A robot's right leg hangs from this housing, which holds the hip servo and bolts under the head. From the hip axis and the robot's middle, with x outward to its right, y rearward and z up, the head's floor lies at z 30 with M3 screws at (39, 2), (39, 35), (60, 2) and (60, 28.5), a 15.4 × 5.4 mm slot centred on (59.5, 15) and a 10 × 7 mm lead hole at (59.5, −7); the servo, 40.7 × 19.7 mm, points its output inward, seats its tabs at x 38.4 on screws at y −14.1 and 34.4, z ±5, reaches 26.6 mm further out and sends its lead from the front end; a round cover fits at x 67 with screws at (y −6, z 17) and (6, −17). The thigh swings 30° each way below, hollowed to a 30.8 mm radius; when it hangs straight, its top lies at z −27.5 in front of the axis from x 35.5 outward, and behind the axis is cut level at z −30.8 as far as its back at y 23. The servo stalls at 1.08 N m and warms in use; make 2 a year.

The servo goes in from the inner side, so the housing prints in PLA on its outer end, with the pocket and tab seats open upward. The pocket clears the case by 0.3 mm a side. A groove at its front end gives the lead room to bend while the servo slides in, then leads it up to the hole in the floor.

The barrel is 58 mm high. Its round underside stays within 29.9 mm of the axis, clear of the thigh's 30.8 mm hollow. A boss behind it carries the servo's rear tab and one floor screw. Its underside is at z −12.5; the thigh's rear edge rises to z −15.2 at 30°, which leaves 2.7 mm. A panel on the barrel's front reaches 32.1 mm from the axis, past the hollow. With the thigh 30° forward, the panel's outer lower edge lies 30 × sin 30° + 11.3 × cos 30° = 24.8 mm from the axis, measured along the thigh; the thigh's top there starts at 27.5 mm, which also leaves 2.7 mm.

Four brass inserts take the floor screws. Their front and rear rows are about 30 mm apart, so stall puts 1.08 ÷ 0.03 = 36 N on a row. A key 2.4 mm high locates the housing in the floor's slot.

The cover's screws go in from inside, before the servo. Slots 3.5 mm wide below and behind let air past the case.

The part in build123d (millimetres):

```python
"""Hip housing right. Origin on the hip axis in the robot's middle, y rearward, z up.

x runs to the robot's left here: the left housing is built at positive x and mirrored, so this part lies at negative x.
"""

import functools
import math
from build123d import *

WALL, PLAY, LEAD_IN = 2, 0.2, 0.5
PILOT_D = 2.3
PILOT_DEPTH = 9
PILOT_LEAD_IN = 0.3
CLEAR_D = 3.4
BOSS_D = 7
WASHER_HEAD_D = 6.5
TAPPER_L = 9.5
TAPPER_GRIP = 6
INSERT_D = 4
INSERT_DEPTH = 7.5
INSERT_BOSS = 8
AIR_W = 3.5  # slots that cool the servos
PLUG_WAY = (10, 7)  # a servo plug passes
CORE_D, LEAD_BEND = 1.3, 5.7  # one core of a flat lead, and the radius of the middle one at its tightest
SERVO_W, SERVO_NOSE, SERVO_TAIL = 19.7, -10.2, 30.5
SERVO_BOTTOM = -26.6
SERVO_MID = (SERVO_NOSE + SERVO_TAIL) / 2
TAB_PITCH = (10, 48.5)
TAB_HOLES = [(i * TAB_PITCH[0] / 2, SERVO_MID + j * TAB_PITCH[1] / 2) for j in (-1, 1) for i in (-1, 1)]
GROMMET_W = 4.4
GROMMET_L = 3
POCKET_PLAY = 0.3
POCKET_HALF, POCKET_NOSE, POCKET_TAIL = SERVO_W / 2 + POCKET_PLAY, SERVO_NOSE - POCKET_PLAY, SERVO_TAIL + POCKET_PLAY
TAB_NOSE, TAB_TAIL = (SERVO_MID + s * ((TAB_PITCH[1] + WASHER_HEAD_D) / 2 + POCKET_PLAY) for s in (-1, 1))
GROOVE_HALF, GROOVE_END = GROMMET_W / 2 + POCKET_PLAY, SERVO_NOSE - GROMMET_L - LEAD_BEND - CORE_D / 2
HIP_SEAT = 38.4
HIP_DROP = 30
FLOOR_T = 2.6
BARREL_IN, BARREL_OUT, BARREL_R, BARREL_FRONT = 32.5, 67, 29, -25.5
BARREL_FLAT = 15.5
BARREL = [(BARREL_IN, -BARREL_FRONT, BARREL_FLAT - 1, 25), (36.5, -BARREL_FRONT, BARREL_FLAT, BARREL_R), (60.5, -BARREL_FRONT, BARREL_FLAT, BARREL_R), (BARREL_OUT, 22, 11, 25)]
BARREL_END = HIP_SEAT - SERVO_BOTTOM + 0.4
BARREL_ROOM = [(BARREL_IN, 20, 14, 22.5), (BARREL_IN + 1, 20, 14, 22.5), (38.5, 23.5, 14.5, 27), (60, 23.5, 14.5, 27), (BARREL_END, 20, 11, 23.5)]
HIP_BLOCK = [(-13, HIP_DROP), (-16, 15), (0, -12.5), (32.8, -12.5), (32.8, HIP_DROP)]
PANEL_X, PANEL_BASE, PANEL_TOP, PANEL_Y, PANEL_RIM = 48.5, (23, 2 * BARREL_FLAT - 1), (13.5, 22.6), -30, 1.2
HIP_SCREWS, HIP_RIBS = [(39, 2), (39, 35), (60, 2), (60, 28.5)], (2, 28.5)
TAIL_BOSS_X = (49, 58)
HIP_KEY = (52, BARREL_OUT, 12.5, 17.5)
HIP_AIR_L, HIP_AIR_UNDER, HIP_AIR_BEHIND = (16, 11), [(51, y) for y in (8.5, 14.5, 20.5)], [(49.5, z) for z in (15.5, 21.5)]
HIP_LEAD = (59.5, -7)
HIP_LEAD_WAY = [(BARREL_END, POCKET_NOSE), (BARREL_END, -21.2), (58, -21.2), (49, POCKET_NOSE)]
CAP_SCREWS = [(-6, 17), (6, -17)]
CAP_SEAT = BARREL_OUT + TAPPER_GRIP - TAPPER_L
SUB = Mode.SUBTRACT


def side(x):
    """Coordinates (y, z); extrudes toward +x."""
    return Plane.YZ.offset(x)


def front(y):
    """Coordinates (x, z); extrudes toward -y."""
    return Plane.XZ.offset(-y)


def level(z):
    """Coordinates (x, y); extrudes upward."""
    return Plane.XY.offset(z)


def outline(plane, points, inset=0):
    with BuildSketch(plane) as sketch:
        Polygon(*points, align=None)
        if inset:
            offset(amount=-inset, kind=Kind.INTERSECTION)
    return sketch.sketch


def span(plane, u0, u1, v0, v1):
    return outline(plane, [(u0, v0), (u1, v0), (u1, v1), (u0, v1)])


def plates(plane, w, h, at=((0, 0),), r=0):
    with BuildSketch(plane) as sketch:
        with Locations(*at):
            RectangleRounded(w, h, r) if r else Rectangle(w, h)
    return sketch.sketch


def discs(plane, d, at=((0, 0),)):
    with BuildSketch(plane) as sketch:
        with Locations(*at):
            Circle(d / 2)
    return sketch.sketch


def pilots(plane, at, depth, d=PILOT_D):
    """Pilot holes for tapping screws or inserts, with their lead-in on the plane."""
    with BuildPart() as holes:
        extrude(discs(plane, d, at), depth)
        for point in at:
            loft([discs(plane, d + 2 * PILOT_LEAD_IN, [point]), discs(plane.offset(math.copysign(PILOT_LEAD_IN, depth)), d, [point])])
    return holes.part


def mouth(plane, u0, u1, v0, v1, inward):
    """The lead-in of a square pocket that runs from the plane along (1) or against (-1) its normal."""
    with BuildPart() as funnel:
        loft([span(plane, u0 - LEAD_IN, u1 + LEAD_IN, v0 - LEAD_IN, v1 + LEAD_IN), span(plane.offset(inward * LEAD_IN), u0, u1, v0, v1)])
    return funnel.part


def barrel_section(x, depth, flat, height):
    with BuildSketch(side(x)) as sketch:
        with BuildLine():
            for s in (-1, 1):
                Line((s * depth, -s * flat), (s * depth, s * flat))
                ThreePointArc((s * depth, s * flat), (0, s * height), (-s * depth, s * flat))
        make_face()
    return sketch.sketch


@functools.cache
def make_hip_housing_left():
    length, cradle = BARREL_OUT - BARREL_IN, POCKET_HALF + 1.8
    with BuildPart() as room:
        loft([barrel_section(*row) for row in BARREL_ROOM], ruled=True)
        extrude(span(side(BARREL_IN), 0, HIP_RIBS[1], 0, HIP_DROP - WALL), BARREL_END - BARREL_IN)
        extrude(span(side(BARREL_IN), BARREL_FRONT, 40, -cradle, cradle), length, mode=SUB)
        for y in HIP_RIBS:
            extrude(span(side(BARREL_IN), y - INSERT_BOSS / 2, y + INSERT_BOSS / 2, 0, HIP_DROP), length, mode=SUB)
    with BuildPart() as housing:
        loft([barrel_section(*row) for row in BARREL], ruled=True)
        extrude(outline(side(BARREL_IN), HIP_BLOCK), length)
        loft([plates(front(BARREL_FRONT), *PANEL_BASE, [(PANEL_X, 0)]), plates(front(PANEL_Y), *PANEL_TOP, [(PANEL_X, 0)])])
        recess = [PANEL_TOP[0] - 2 * PANEL_RIM, PANEL_TOP[1] - 2 * PANEL_RIM]
        loft([plates(front(PANEL_Y), *recess, [(PANEL_X, 0)]), plates(front(PANEL_Y + 0.7), recess[0] - 1.4, recess[1] - 1.4, [(PANEL_X, 0)])], mode=SUB)
        # boss for the servo's rear tab and a hip screw, and key into the head's floor
        tail = [(BARREL_IN, POCKET_TAIL), (TAIL_BOSS_X[1], POCKET_TAIL), (TAIL_BOSS_X[0], TAB_TAIL + WALL), (BARREL_IN, TAB_TAIL + WALL)]
        extrude(outline(level(HIP_BLOCK[2][1]), tail), HIP_DROP - HIP_BLOCK[2][1])
        extrude(span(level(HIP_DROP), *HIP_KEY), FLOOR_T - PLAY)
        # rooms, servo pocket and the lead's way up into the head
        add(room.part, mode=SUB)
        extrude(span(side(BARREL_IN), TAB_NOSE, TAB_TAIL, -POCKET_HALF, POCKET_HALF), HIP_SEAT - BARREL_IN, mode=SUB)
        extrude(span(side(HIP_SEAT), POCKET_NOSE, POCKET_TAIL, -POCKET_HALF, POCKET_HALF), BARREL_END - HIP_SEAT, mode=SUB)
        add(mouth(side(HIP_SEAT), POCKET_NOSE, POCKET_TAIL, LEAD_IN - POCKET_HALF, POCKET_HALF - LEAD_IN, 1), mode=SUB)
        add(mouth(side(BARREL_IN), TAB_NOSE, TAB_TAIL, -POCKET_HALF, POCKET_HALF, 1), mode=SUB)
        extrude(span(side(BARREL_IN), GROOVE_END, POCKET_NOSE, -GROOVE_HALF, GROOVE_HALF), BARREL_END - BARREL_IN, mode=SUB)
        extrude(outline(level(-GROOVE_HALF), HIP_LEAD_WAY), GROOVE_HALF + cradle + 0.5, mode=SUB)
        extrude(plates(level(HIP_DROP), *PLUG_WAY, [HIP_LEAD], r=1.5), -10, mode=SUB)
        add(pilots(side(HIP_SEAT), [(v, u) for u, v in TAB_HOLES], PILOT_DEPTH), mode=SUB)
        add(pilots(level(HIP_DROP), HIP_SCREWS, -INSERT_DEPTH, INSERT_D), mode=SUB)
        extrude(discs(side(CAP_SEAT), BOSS_D, CAP_SCREWS), BARREL_END - CAP_SEAT)
        extrude(discs(side(CAP_SEAT), CLEAR_D, CAP_SCREWS), BARREL_OUT - CAP_SEAT, mode=SUB)
        # air comes in from below, reaches both broad sides of the servo and leaves at the back
        extrude(plates(level(-BARREL_R), HIP_AIR_L[0], AIR_W, HIP_AIR_UNDER, r=1), BARREL_R + cradle + 1, mode=SUB)
        extrude(plates(front(TAB_TAIL + WALL), HIP_AIR_L[1], AIR_W, HIP_AIR_BEHIND, r=1), TAB_TAIL + WALL - HIP_RIBS[1] + INSERT_BOSS, mode=SUB)
    return housing.part


left = make_hip_housing_left()

with BuildPart() as right:
    add(mirror(left, Plane.YZ, mode=Mode.PRIVATE))

result = right.part
```
